- Softens the moment when a drone's winch draws its hook home against a fixed dock.
- It slides on a 10 mm stainless stem. Datum: the underside of a retaining clip on the stem, which stops the collar's upward travel.
- Below: a steel shoulder, 32 mm across, 16.8 mm under the datum.
- Spring on that shoulder: 17.6 mm outside, 14.8 mm inside, 17 mm long when free, about 2.6 N/mm. It needs 13 mm of fitted length.
- Above: the dock's flat aluminium face, with a 20 mm opening that the clip must enter. The collar reaches this face through a 28 mm hole in the winch's base.
- Travel: 3 mm, then a solid stop on the shoulder.
- Arrival: 4.7 kg at 0.1 m/s.
- Runs dry, with dust and some rain.
- 100 a year.

Dry sliding on stainless steel, and knocks against aluminium, point to acetal. The shape is fully round, so I turn it from bar. Skirt and bore are made in one chucking, and the top is faced in soft jaws.

A head 24 mm across spans the dock's 20 mm opening and meets the face around it. In the base's 28 mm hole it has 2 mm to spare all round. It is 3.8 mm thick, which leaves the spring its 13 mm. A 1 mm chamfer eases the head's upper edge.

The skirt is 14 mm outside, so it centres the spring with 0.4 mm to spare all round. The collar is 13.8 mm long in all, and its skirt meets the shoulder after exactly 3 mm. The spring therefore never has to act as the stop.

Over that travel the spring takes up about 43 mJ, while the arriving mass brings ½ × 4.7 × 0.1² = 24 mJ. The 10.2 mm bore slides freely, and its length keeps the collar from tipping.

The part in CadQuery (millimetres):

```python
"""Buffer collar. From its top face down; only CLIP_Z and WEIGHT_TOP count from the dock's face, with the hook home."""

import cadquery as cq

CLIP_Z = -0.2
WEIGHT_TOP = -17
COLLAR_D, COLLAR_T, COLLAR_SKIRT, COLLAR_BORE, CUSHION = 24, 3.8, 14, 10.2, 3
COLLAR_L = CLIP_Z - WEIGHT_TOP - CUSHION


def turned(*profile):
    """A plain round piece from its half section: radius, height."""
    return cq.Workplane("XZ").polyline(profile).close().revolve(360, (0, 0, 0), (0, 1, 0))


COLLAR_PROFILE = [(COLLAR_SKIRT / 2 - 0.4, -COLLAR_L), (COLLAR_SKIRT / 2, 0.4 - COLLAR_L), (COLLAR_SKIRT / 2, -COLLAR_T), (COLLAR_D / 2, -COLLAR_T),
                  (COLLAR_D / 2, -1), (COLLAR_D / 2 - 1, 0)]

result = turned((COLLAR_BORE / 2, -COLLAR_L), *COLLAR_PROFILE, (COLLAR_BORE / 2, 0))
```
